On top of an outdoor robot's head, a pointer turns about an upright axis. This part stands on the green hood, holds the pointer's bearing and keeps rain out. Two are needed a year.

Datum: where that axis meets the hood's surface, in the lowest line of a valley that runs fore and aft.

- The valley has a radius of 55 mm out to 36 mm either side, then rises straight at 41° to 61 mm, where brows of 98 mm radius begin.
- Ball bearing 25 x 37 x 7, from 17 to 24 mm up. A ring 54 across and 2 thick holds it from above, with three screws on a 47 mm circle.
- Two 4.2 mm tapping screws come up through the hood, 48 mm before and behind the axis.
- Below the bearing, two cables take a loose turn of about 28 mm radius.
- The turning part above has a skirt of 67.6 mm bore, whose edge is 27.8 mm up; its underside is at 30.8 mm.
- The pointer's weight tilts the bearing with about 1 N m.

The foot must follow a valley and its two flanks, which no sheet can do. The dome is therefore sintered from nylon powder and painted. It is part of a ball of 58 mm radius, cut off below to the hood's own surface.

Under the turning part, rain is kept out by shape. A kerb 66 mm across and 3 mm high stands up inside the turning skirt, with 0.8 mm to spare all round and above, so water would have to climb it. The foot stands where the valley's water runs, round an opening in the hood, so it is bedded on the hood in silicone, which is not drawn.

Under the bearing the dome is hollow to a radius of 41 mm in front and behind, which gives the cables' loop room to open and close; at the sides the valley leaves it 32 mm at the loop's height, 10.5 mm up. A ledge carries the bearing's outer ring. Its seat is bored after printing to 36.94 mm, a light press fit that a printed surface would not hold. Nylon outgrows steel by about 0.1 mm per metre and kelvin, so some 16 K of warming uses up the 0.06 mm: in the sun only the keeper ring holds the bearing, with about 0.09 mm of play at 60 °C, which a pointer can bear. Above it a well, 55 mm across, sinks the keeper ring below the kerb. Pilot holes for the two screws from below lie in the thick wall in front and behind.

The part in CadQuery (millimetres):

```python
"""Dome. The origin lies on the pointer's axis, 1258 below the brief's datum; z points up and -y to the front."""

from math import acos, atan2, cos, hypot, sin
import cadquery as cq

skin = 5
brow_x, brow_z, brow_r, valley_r, valley_z = 126, 1220, 98, 55, 1258
hood_z0 = 1100
dome_r = 58
dome_z = 1246
dome_top = 1288
pan_bearing_z = 1275
pan_bearing_d = 37
pan_bearing_w = 7
keeper_d = 54
keeper_t = 2
keeper_pcd = 47
kerb_r = 33
kerb_h = 3
nylon_press = 0.06
dome_screw_r = 48
PILOT = {2.9: 2.3, 4.2: 3.3}


def turned(*profile):
    """A profile of (radius, height) points revolved about z."""
    return cq.Workplane("XZ").polyline(profile).close().revolve(360, (0, 0, 0), (0, 1, 0))


def under_hood():
    """The space below the valley and its flanks, up to the crests of the two brows."""
    rise = valley_z + valley_r - brow_z
    fall = atan2(brow_x, rise) - acos((brow_r + valley_r) / hypot(brow_x, rise))
    crest_x, crest_z = brow_x - brow_r * sin(fall), brow_z + brow_r * cos(fall)
    foot_x, foot_z = valley_r * sin(fall), valley_z + valley_r - valley_r * cos(fall)
    return (
        cq.Workplane("XZ")
        .moveTo(-crest_x, hood_z0)
        .lineTo(-crest_x, crest_z)
        .lineTo(-foot_x, foot_z)
        .threePointArc((0, valley_z), (foot_x, foot_z))
        .lineTo(crest_x, crest_z)
        .lineTo(crest_x, hood_z0)
        .close()
        .extrude(100, both=True)
    )


seat, floor, rim, well = (pan_bearing_d - nylon_press) / 2, pan_bearing_z - 3, pan_bearing_z + pan_bearing_w, keeper_d / 2 + 0.5

above = cq.Workplane("XY", origin=(0, 0, dome_top - kerb_h)).rect(4 * dome_r, 4 * dome_r).extrude(dome_r)
kerb = cq.Workplane("XY", origin=(0, 0, dome_top)).circle(kerb_r).extrude(-(kerb_h + 1))
cavity = turned(
    (0, dome_z), (41, dome_z), (41, floor), (seat - 2, floor), (seat - 2, pan_bearing_z), (seat, pan_bearing_z), (seat, rim - 0.5),
    (seat + 0.5, rim), (well, rim), (well, dome_top), (0, dome_top),
)
dome_screws = (
    cq.Workplane("XY", origin=(0, 0, valley_z - skin - 6))
    .pushPoints([(0, dome_screw_r), (0, -dome_screw_r)])
    .circle(PILOT[4.2] / 2)
    .extrude(24)
)
keeper_screws = (
    cq.Workplane("XY", origin=(0, 0, rim + keeper_t))
    .polarArray(keeper_pcd / 2, 0, 360, 3)
    .circle(PILOT[2.9] / 2)
    .extrude(-13)
)

dome = (
    cq.Workplane("XY")
    .sphere(dome_r)
    .rotate((0, 0, 0), (0, 0, 1), 45)
    .translate((0, 0, dome_z))
    .cut(above)
    .union(kerb)
    .cut(under_hood())
    .cut(cavity)
    .cut(dome_screws)
    .cut(keeper_screws)
)

result = dome
```
